A 5 mm round cable runs up the flat back of a steel bracket on a robot's soldering head. It needs an anchor there, so that a pull of up to 50 N from the robot's side doesn't reach the plug at the other end. The plug sits higher than the anchor; the cable loops down from it and enters the anchor from below. Take the cable's centre line as datum. The bracket's flat is 20.4 mm wide, centred on that line, and has two M3 threads, 6.2 mm deep, at 6.5 mm to either side. The cable must come out now and then for service and go back unharmed. The head moves all day, in a room of up to 40 °C. We build 400 heads a year, with one anchor each.

A small block bridges the cable and is screwed down at both sides. Its groove is 5.2 mm wide but only 4.4 mm deep, so it flattens a 5 mm cable by 0.6 mm when the block meets the bracket. The screws can't crush the cable further, because the block then bears on metal. Whether this grip holds 50 N depends on the cable's jacket, and must be tested. Sharp edges at the groove's ends would press into the squeezed jacket, and could cut it as the head moves. So they are rounded to 0.5 mm, on the groove's floor and sides, which leaves 12 of the block's 13 mm to grip at full depth.

The block is 21 × 13 × 6 mm, milled from free-cutting steel and nickel-plated. Steel suits the wall between groove and counterbore, which is only 0.9 mm thick. The counterbores are 3.2 mm deep and sink the M3 heads, so nothing on the moving head catches the cable. M3 × 8 screws then reach 5.2 mm into the bracket.

The model, in OpenSCAD:

```openscad
// Cable cleat. The cable runs along y, centred on x = 0; z = 0 is the face that meets the bracket, not the cable's centre line.

$fn = 96;

CLEAR = 3.4;      // M3
COUNTERBORE = 6;  // M3
CLEAT_W = 21;
CLEAT_H = 13;
CLEAT_T = 6;
CLEAT_CORNER = 1;
CLEAT_PITCH = 13;
CLEAT_SINK = 3.2;
CLEAT_GROOVE = [5.2, 4.4];
CLEAT_ROUND = 0.5;  // on the groove's edges at both ends, to spare the cable's jacket
eps = 0.01;

module cleat_outline() {
    offset(r = CLEAT_CORNER)
        square([CLEAT_W - 2 * CLEAT_CORNER, CLEAT_H - 2 * CLEAT_CORNER], center = true);
}

// One wall of the groove, from end to end along y, flaring outwards from x = at
function groove_wall(at) = let (step = 360 / $fn) concat(
    [[at + CLEAT_ROUND, -CLEAT_H / 2 - eps]],
    [for (a = [-90 : step : 0])
        [at + CLEAT_ROUND * (1 - cos(a)), -CLEAT_H / 2 + CLEAT_ROUND * (1 + sin(a))]],
    [for (a = [0 : step : 90])
        [at + CLEAT_ROUND * (1 - cos(a)), CLEAT_H / 2 - CLEAT_ROUND * (1 - sin(a))]],
    [[at + CLEAT_ROUND, CLEAT_H / 2 + eps]]
);

module groove() {
    side = groove_wall(CLEAT_GROOVE[0] / 2);
    floor_line = groove_wall(CLEAT_GROOVE[1]);

    // the rounds of the sides and the floor meet in a mitre
    intersection() {
        translate([0, 0, -2 * eps])
            linear_extrude(CLEAT_T)
                polygon(concat(side, [for (p = side) -p]));
        rotate([0, -90, 0])
            linear_extrude(CLEAT_W, center = true)
                polygon(concat(floor_line, [
                    [-eps, CLEAT_H / 2 + eps],
                    [-eps, -CLEAT_H / 2 - eps]
                ]));
    }
}

module counterbore_hole() {
    translate([0, 0, -CLEAT_T - eps])
        cylinder(d = CLEAR, h = CLEAT_T + 2 * eps);
    translate([0, 0, -CLEAT_SINK])
        cylinder(d = COUNTERBORE, h = CLEAT_SINK + eps);
}

difference() {
    linear_extrude(CLEAT_T)
        cleat_outline();
    groove();
    for (x = [-1, 1])
        translate([x * CLEAT_PITCH / 2, 0, CLEAT_T])
            counterbore_hole();
}
```
